Between a small brushed motor and the greased planetary gears that it drives, a partition has to keep the grease in, centre the motor and stop its case from turning. It sits in a bore of 25.9 mm with two opposite keyways, 3.5 mm wide and reaching 13.6 mm from the axis; on the gear side the last ring gear rests against it, and the motor's pinion begins 0.1 mm away. The motor has a front boss 6.15 mm across and 1.7 mm long, and a round case of 20.1 mm with two flats 15.1 mm apart that face at right angles to the keyways; its stall torque is only 4.5 N mm, and 40,000 units are built a year.

With so little torque, the sizes follow from fit and moulding, not from strength.

- **Disc:** 25.4 mm across with two keys 3 mm wide, which hold it in the housing's keyways. It is 1.8 mm thick, so the motor's 1.7 mm boss ends just short of the gear side and clear of the pinion.
- **Centre hole:** 6.25 mm, 0.1 mm over the boss. This centres the motor and leaves little way for grease.
- **Ribs:** two, 10 mm long and 2.8 mm high, each 0.1 mm off one of the motor's flats. At stall they feel about half a newton at their ends.

It is moulded in acetal with two plain mould halves: all features face the motor or run straight through, so no side core is needed. A 0.5 mm flat on the rim takes the gate and keeps its scar off the bore.

The part in FreeCAD (millimetres):

```python
"""Motor plate."""

import FreeCAD as App
import Part
from FreeCAD import Vector

PITCH = 10
SCAR_ROOM = 0.5  # over the scar of a gate
RING_R = 12.7
KEY_W, KEY_R = 3, 13.4
MOTOR_PLATE_T = 1.8
JAW_MOTOR = (20.1, 15.1, 25, 2)
JAW_MOTOR_BOSS = (6.15, 1.7)


def keyed(radius, height, z):
    """A disc with the two keys that keep rings and motor plate from turning."""
    disc = Part.makeCylinder(radius, height, Vector(0, 0, z))
    keys = Part.makeBox(2 * KEY_R, KEY_W, height, Vector(-KEY_R, -KEY_W / 2, z))
    return disc.fuse(keys).removeSplitter()


def make_motor_plate():
    """Closes the gearbox, centres the motor and holds it by its flats."""
    body = keyed(RING_R, MOTOR_PLATE_T, -MOTOR_PLATE_T)
    hole = Part.makeCylinder(
        JAW_MOTOR_BOSS[0] / 2 + 0.05, MOTOR_PLATE_T + 2, Vector(0, 0, -MOTOR_PLATE_T - 1)
    )
    # a flat keeps the gate's scar off the housing
    flat = Part.makeBox(
        2 * RING_R,
        2 * SCAR_ROOM,
        MOTOR_PLATE_T + 2,
        Vector(-RING_R, RING_R - SCAR_ROOM, -MOTOR_PLATE_T - 1),
    )
    body = body.cut(hole).cut(flat)
    jaws = []
    for way in (1, -1):
        y = way * (JAW_MOTOR[1] / 2 + 0.75)
        jaws.append(
            Part.makeBox(PITCH, 1.3, 2.8, Vector(-PITCH / 2, y - 1.3 / 2, -MOTOR_PLATE_T - 2.8))
        )
    return body.multiFuse(jaws).removeSplitter()


result = make_motor_plate()
Part.show(result)
```
